This tub carries everything else on a palm-sized tracked rover. Positions are (x tailward, y right, z up from the ground), mm. Track frames: faces y ±30, M3 screws (±35, 26.5) in x and z; up to 24 N each. Gearmotors: 12×10×24, 1 mm tapped faces at y ±26.5, axis x 60.5, z 26.5, M1.6×2.5 screws 9 apart; a cover laid on them fills the shaft slots from the seam down to z 28.8. Tracks: 22 mm drive wheels on that axis, inner edges y ±29.5. Cell: 25×42×8, centre x −40.5; cover underside z 25.8, screws (−24.9, 10), (−56.1, −10). Board: 43×47, with an 8.6 mm hole at (32, 0) for the top's screw post, underside z 21, centre x 30, screws (24, 20.3), (48.3, −20.3), slide switch (30, −14), USB-C (41.5, −13.5). Top: seam z 35 from x −65 to 71, M3 screws x −58.5 and 32, sockets 2.8 wide at (68.4, ±23). Four 6 mm lamp holes, z 28.5, y ±14, ±21. Belly clearance 12 mm. Dusty floors. Twenty yearly.

Twenty a year with this many seats in one piece points to filament printing. I use PETG and print it on its belly, open upward. The walls are 2 mm and the belly stands 14.4 mm off the ground.

The frame pads stand 3.5 mm out from the sides, with undersides at 45 degrees so that they need no support. They and the two posts for the top take heat-set M3 inserts, since these screws get undone.

The motors drop into a cradle from above, and slots let their shafts down. The face screws are sunk to leave a 1.5 mm web: a 2.5 mm screw then ends flush in the 1 mm gearbox plate and can't reach the gears. The motor mounts' corners are bevelled to stay clear of the tracks.

Ribs 1.6 mm thick form the cell's bay. A collar round the switch's finger well rises to the board and keeps grit out. Pegs of 2.4 mm leave the top 0.4 mm of play.

The model, in FreeCAD:

```python
"""Hull."""

import FreeCAD as App
import Part
from FreeCAD import Vector

AXLE_Z = 26.5  # drive wheels, idlers and side screws
DRIVE_X = 60.5
DRIVE_D = 22  # ten pitches of the track go round it
LEAD_IN = 0.4
EDGE_R, SEAM_EDGE = 0.6, 0.3  # hull and top
SCREW_X = (-35, 35)
INNER_Y = 30
END_PLAY = 0.3
DRIVE_ROOM = 1  # between motor mount and track
HULL_W = 53
WALL = 2
KNEE_Z, SEAM_Z, END_X, BROW_X = 23, 35, 71, -65
BELLY_Z, BELLY_X = 14.4, 59
LAMP_D, LAMP_Z, LAMP_Y = 6, 28.5, (14, 21)
PAD_L, PAD_H = 14, 9  # the track frames bear on these
POST_D = 8
PEG_D = 2.4
PEG_H = 1.8
PEG_X = 68.4
PEG_Y = 23
MOUNT_W, MOUNT_T, MOUNT_WEB = 17, 2.5, 1.5  # motor mounts; the web lets the screws through the gearbox's plate and no further
CRADLE_Z, CRADLE_GAP = 28.5, 8  # the gap is room for the motors' tags
FIT = 0.15  # play a side in pockets
RIB_T, RIB_Z, BAY_CORNER = 1.6, 25.8, 3  # walls of the cell's bay
BULKHEAD_X = 7.2  # under the back wall of the top's open cab
NOTCH_W, NOTCH_H, NOTCH_Y = 4, 4, 19.4  # the cell's leads pass bay and bulkhead here
TOP_SCREW_X = (-58.5, 32)
INSERT_D = 4
INSERT_HOLE = 6.5
MOTOR_SCREW_CLEAR = 1.8
MOTOR_SCREW_SINK = 3.6
BOARD_SCREW_D = 2.2
BOARD_PILOT = 1.7
PILOT_DEPTH = 5.5
MOTOR_W = 12
MOTOR_H = 10
BUSH_D = 4
MOTOR_HOLES = 9
CELL_W = 25
CELL_L = 42
CELL_X = -40.5
CELL_PLAY = 0.8
COVER_SCREW_Y = 10
BOARD_X = 30
BOARD_Z = 21
BOARD_HOLES = [(-6, 20.3), (18.3, -20.3)]  # this and the next three: from the board's middle
BOARD_RESTS = [(18.3, 20.3), (-18.3, -20.3)]
SWITCH_AT = (0, -14)
USB_AT = (11.5, -13.5)
STANDOFF_D = 5.4
SWITCH_L = 8.6
USB_L = 8.94
USB_W = 3.16
HULL_Y = HULL_W / 2
FLOOR_Z = BELLY_Z + WALL
BAY_W, BAY_L = CELL_W + CELL_PLAY, CELL_L + CELL_PLAY
COVER_HOLES = [(k * (BAY_W + STANDOFF_D) / 2, k * COVER_SCREW_Y) for k in (-1, 1)]  # from the cell's middle
X, Y, Z = Vector(1, 0, 0), Vector(0, 1, 0), Vector(0, 0, 1)


def both_sides(half):
    """A shape and its mirror image on the other side of the hull."""
    return [half, half.mirror(Vector(0, 0, 0), Y)]


def outline(points):
    """A closed wire through the points."""
    points = [Vector(*p) for p in points]
    return Part.makePolygon(points + points[:1])


def extrude_both(face, reach):
    """Extrude a face by reach each way."""
    return face.translated(reach * -1).extrude(reach * 2)


def block(length, width, height, x, y, z):
    """A box that stands on z, centred on x and y."""
    return Part.makeBox(length, width, height, Vector(x - length / 2, y - width / 2, z))


def slot(centre, reach, width, normal):
    """A slot's face; the centres of its ends lie at reach each way from its own."""
    a, b = centre - reach, centre + reach
    end = Vector(reach).normalize() * (width / 2)
    side = normal.cross(end)
    curves = [
        Part.LineSegment(a - side, b - side),
        Part.Arc(b - side, b + end, b + side),
        Part.LineSegment(b + side, a + side),
        Part.Arc(a + side, a - end, a - side),
    ]
    return Part.Face(Part.Wire([c.toShape() for c in curves]))


def sunk_hole(point, direction, radius, sink_radius, depth):
    """A hole with a 90 degree countersink, to be cut away."""
    drill = Part.makeCylinder(radius, depth, point, direction)
    return drill.fuse(Part.makeCone(sink_radius, 0, sink_radius, point, direction))


inside = HULL_Y - WALL
pocket_w = MOTOR_W + 2 * FIT
side_view = Part.Face(outline([
    (-BELLY_X, 0, BELLY_Z), (BELLY_X, 0, BELLY_Z), (END_X, 0, KNEE_Z),
    (END_X, 0, SEAM_Z), (BROW_X, 0, SEAM_Z), (-END_X, 0, KNEE_Z),
]))
envelope = extrude_both(side_view, Y * HULL_W)
hull = extrude_both(side_view, Y * HULL_Y)
seam = max(hull.Faces, key=lambda f: f.CenterOfMass.z)
hull = hull.makeThickness([seam], -WALL, 1e-4, False, False, 0, 2)
corners = [
    e for e in hull.Edges
    if abs(e.CenterOfMass.y) > HULL_Y - 0.01 and BELLY_Z + 1 < e.CenterOfMass.z < SEAM_Z - 1
]
hull = hull.makeFillet(EDGE_R, corners)
seam = max(hull.Faces, key=lambda f: f.CenterOfMass.z)
hull = hull.makeChamfer(SEAM_EDGE, seam.OuterWire.Edges)

# Cradle for the two motors, which lie end to end across the tail
front, rear = DRIVE_X - pocket_w / 2 - WALL, END_X - WALL
gap = CRADLE_GAP / 2
cradle = Part.Face(outline([
    (front, gap, BELLY_Z), (rear, gap, BELLY_Z), (rear, gap, SEAM_Z),
    (DRIVE_X, gap, SEAM_Z), (DRIVE_X, gap, CRADLE_Z), (front, gap, CRADLE_Z),
])).extrude(Y * (inside - gap))
cradle = cradle.common(envelope)
hull = hull.fuse(both_sides(cradle)).removeSplitter()

# Motor mounts and frame pads, their undersides at 45 degrees
low_motor = AXLE_Z - MOTOR_H / 2
mount = Part.Face(outline([
    (DRIVE_X, inside, low_motor - MOUNT_T), (DRIVE_X, HULL_Y, low_motor - MOUNT_T),
    (DRIVE_X, HULL_Y + MOUNT_T, low_motor), (DRIVE_X, HULL_Y + MOUNT_T, SEAM_Z),
    (DRIVE_X, inside, SEAM_Z),
]))
mount = extrude_both(mount, X * (MOUNT_W / 2))
# Their corners are bevelled clear of the tracks
clear = DRIVE_D / 2 - DRIVE_ROOM
bevel = Part.makeCone(clear + MOUNT_T + WALL, clear, MOUNT_T + WALL, Vector(DRIVE_X, inside, AXLE_Z), Y)
mount = mount.common(bevel).common(envelope)
hull = hull.fuse(both_sides(mount)).removeSplitter()
low, proud = AXLE_Z - PAD_H / 2, INNER_Y - HULL_Y
pads = []
for x in SCREW_X:
    pad = Part.Face(outline([
        (x, HULL_Y, low - proud), (x, INNER_Y, low), (x, INNER_Y, low + PAD_H), (x, HULL_Y, low + PAD_H),
    ]))
    pads += both_sides(extrude_both(pad, X * (PAD_L / 2)))
hull = hull.fuse(pads).removeSplitter()

# N20 pocket, open upward, with slots for the shafts and seats for the face screws
hull = hull.cut(block(pocket_w, HULL_W, SEAM_Z, DRIVE_X, 0, low_motor - FIT))
shafts = slot(Vector(DRIVE_X, 0, SEAM_Z), Z * (SEAM_Z - AXLE_Z), BUSH_D + 2 * FIT, Y)
hull = hull.cut(extrude_both(shafts, Y * HULL_W))
for x in (DRIVE_X - MOTOR_HOLES / 2, DRIVE_X + MOTOR_HOLES / 2):
    hull = hull.cut(Part.makeCylinder(MOTOR_SCREW_CLEAR / 2, 2 * HULL_W, Vector(x, -HULL_W, AXLE_Z), Y))
seat = slot(Vector(DRIVE_X, HULL_Y + MOUNT_WEB, AXLE_Z), X * (MOTOR_HOLES / 2), MOTOR_SCREW_SINK, Y)
hull = hull.cut(both_sides(seat.extrude(Y * MOUNT_T))).removeSplitter()
lips = [
    e for e in hull.Edges
    if abs(e.CenterOfMass.x - (DRIVE_X - pocket_w / 2)) < 0.01 and abs(e.CenterOfMass.z - CRADLE_Z) < 0.01
]
hull = hull.makeChamfer(LEAD_IN, lips)

# Bay for the cell, with bosses for its cover, and the bulkhead ahead of the board
rib_h = RIB_Z - FLOOR_Z
bay = block(BAY_W + 2 * RIB_T, 2 * inside, rib_h, CELL_X, 0, FLOOR_Z)
bay = bay.fuse([
    Part.makeCylinder(STANDOFF_D / 2, rib_h, Vector(CELL_X + x, y, FLOOR_Z)) for x, y in COVER_HOLES
]).removeSplitter()
bay = bay.cut(block(BAY_W, BAY_L, rib_h, CELL_X, 0, FLOOR_Z))
bay = bay.cut(block(BAY_W - 2 * BAY_CORNER, 2 * inside, rib_h, CELL_X, 0, FLOOR_Z))
hull = hull.fuse(bay).removeSplitter()
rims = []
for grow, z in ((0, RIB_Z - LEAD_IN), (LEAD_IN, RIB_Z)):
    dx, dy = BAY_W / 2 + grow, BAY_L / 2 + grow
    rims.append(outline([
        (CELL_X - dx, -dy, z), (CELL_X + dx, -dy, z), (CELL_X + dx, dy, z), (CELL_X - dx, dy, z),
    ]))
hull = hull.cut(Part.makeLoft(rims, True, True))
hull = hull.fuse(block(RIB_T, 2 * inside, SEAM_Z - FLOOR_Z, BULKHEAD_X, 0, FLOOR_Z)).removeSplitter()
for x, z in ((CELL_X + (BAY_W + RIB_T) / 2, RIB_Z), (BULKHEAD_X, SEAM_Z)):
    hull = hull.cut(block(RIB_T, NOTCH_W, NOTCH_H, x, NOTCH_Y, z - NOTCH_H))

# Posts for the top's screws, standoffs for the board, pegs for the top
posts = [
    Part.makeCylinder(POST_D / 2, SEAM_Z - BELLY_Z, Vector(x, 0, BELLY_Z)).common(envelope)
    for x in TOP_SCREW_X
]
hull = hull.fuse(posts).removeSplitter()
standoffs = [
    Part.makeCylinder(STANDOFF_D / 2, BOARD_Z - FLOOR_Z, Vector(BOARD_X + x, y, FLOOR_Z))
    for x, y in BOARD_HOLES + BOARD_RESTS
]
pegs = [Part.makeCylinder(PEG_D / 2, PEG_H, Vector(PEG_X, y, SEAM_Z)) for y in (-PEG_Y, PEG_Y)]
hull = hull.fuse(standoffs + pegs).removeSplitter()
peg_tips = [e for e in hull.Edges if e.CenterOfMass.z > SEAM_Z + PEG_H - 0.01]
hull = hull.makeChamfer(LEAD_IN, peg_tips)

# Holes for heat-set inserts and tapping screws
holes = []
for x in TOP_SCREW_X:
    holes.append(sunk_hole(Vector(x, 0, SEAM_Z), Z * -1, INSERT_D / 2, INSERT_D / 2 + LEAD_IN, INSERT_HOLE))
for side in (-1, 1):
    for x in SCREW_X:
        holes.append(sunk_hole(
            Vector(x, side * INNER_Y, AXLE_Z), Y * -side, INSERT_D / 2, INSERT_D / 2 + LEAD_IN, INSERT_HOLE
        ))
for x, y in BOARD_HOLES:
    holes.append(sunk_hole(Vector(BOARD_X + x, y, BOARD_Z), Z * -1, BOARD_PILOT / 2, BOARD_SCREW_D / 2, PILOT_DEPTH))
for x, y in COVER_HOLES:
    holes.append(sunk_hole(Vector(CELL_X + x, y, RIB_Z), Z * -1, BOARD_PILOT / 2, BOARD_SCREW_D / 2, PILOT_DEPTH))
hull = hull.cut(holes)

# Finger well for the power switch, whose collar meets the board, keeps dirt out and ties the post to the wall
well = Vector(BOARD_X + SWITCH_AT[0], SWITCH_AT[1], BELLY_Z)
well_h = BOARD_Z - BELLY_Z
collar = slot(well, Y * (SWITCH_L / 2), SWITCH_L + 2 * RIB_T, Z).extrude(Z * well_h)
tie = block(POST_D, inside, well_h, well.x, -inside / 2, BELLY_Z)
hull = hull.fuse([collar, tie]).removeSplitter()
hull = hull.cut(slot(well, Y * (SWITCH_L / 2), SWITCH_L, Z).extrude(Z * well_h))

# The charging socket fills its opening, flush with the belly
usb = Vector(BOARD_X + USB_AT[0], USB_AT[1], BELLY_Z)
hull = hull.cut(slot(usb, Y * ((USB_L - USB_W) / 2), USB_W + 2 * END_PLAY, Z).extrude(Z * WALL)).removeSplitter()
usb_rim = [
    e for e in hull.Edges
    if abs(e.CenterOfMass.z - FLOOR_Z) < 0.01
    and abs(e.CenterOfMass.x - usb.x) < USB_W / 2 + END_PLAY + 0.01
    and abs(e.CenterOfMass.y - usb.y) < USB_L / 2 + END_PLAY + 0.01
]
hull = hull.makeChamfer(LEAD_IN, usb_rim)

# Lamp holes
lamps = [
    Part.makeCylinder(LAMP_D / 2, END_X - BELLY_X, Vector(-END_X, side * y, LAMP_Z), X)
    for side in (-1, 1) for y in LAMP_Y
]
hull = hull.cut(lamps).removeSplitter()

result = hull
Part.show(result)
```
